- Job: movable end stop that lets a robot's turret turn 183° each way from its middle position.
- Datum: the dog's pivot, with X towards the turret's axis, which lies at X = 400 mm. The dog rests on a flat face at Z = 0.
- Pivot: a fixed steel bush, 25 mm outside, with a 40 mm collar 20.3 mm above the face.
- Turret lug: 40 mm wide, 8 mm corner radii, passing at X = 108 to 158 when half a turn round. It covers Z = -2 to well above the collar.
- Fixed blocks: X = 50 to 96, inner faces at Y = ±66, 8 mm corner radii, up to Z = 28.
- A round housing about the turret's axis begins at X = 178.
- Load: up to 32 kN from the lug, either way.
- Dusty hall; 300 a year.

The lug must push the dog aside and then trap it against a block. I make it a flat bar that reaches 160 mm from the pivot, which covers the lug's path and stays 18 mm short of the housing. At 40 mm wide it swings 26° before its flank meets a block, and the lug then stops at about 183°.

The lug touches about 117 mm from the pivot and the block about 112 mm, on opposite flanks. The dog is therefore squeezed rather than bent, and the pivot sees only some 5% of the load. The lug's rounded corner will still dent the flank in a full hit, so the dog should be cheap to replace: S235 plate, cut by laser.

A dog 20 mm thick leaves 0.3 mm under the collar and swings freely. Rolled plate can come about 1 mm thicker than that, and the collar would then clamp it. So the top must be milled to leave 20 mm at most, over a 44 mm circle about the pivot, in the same clamping as the bore. The hole is cut small and then bored to 25.1 mm for a running fit. A 52 mm round end leaves 13 mm of steel about it.

The model, in CadQuery:

```python
"""Swing dog."""

import cadquery as cq

LEAD = 0.5
DOG_T = 20
DOG_REACH, DOG_WIDE = 160, 40  # at either stop its end stands between the turret's lug and the base's block

dog = (
    cq.Workplane("XY")
    .circle(26)
    .extrude(DOG_T)
    .moveTo((DOG_REACH - DOG_WIDE / 2) / 2, 0)
    .slot2D(DOG_REACH + DOG_WIDE / 2, DOG_WIDE)
    .extrude(DOG_T)
)

pivot = cq.Workplane("XY").circle(25.1 / 2).extrude(DOG_T)

result = (
    dog.cut(pivot)
    .faces(">Z")
    .edges(cq.selectors.RadiusNthSelector(0))
    .chamfer(LEAD)
)
```
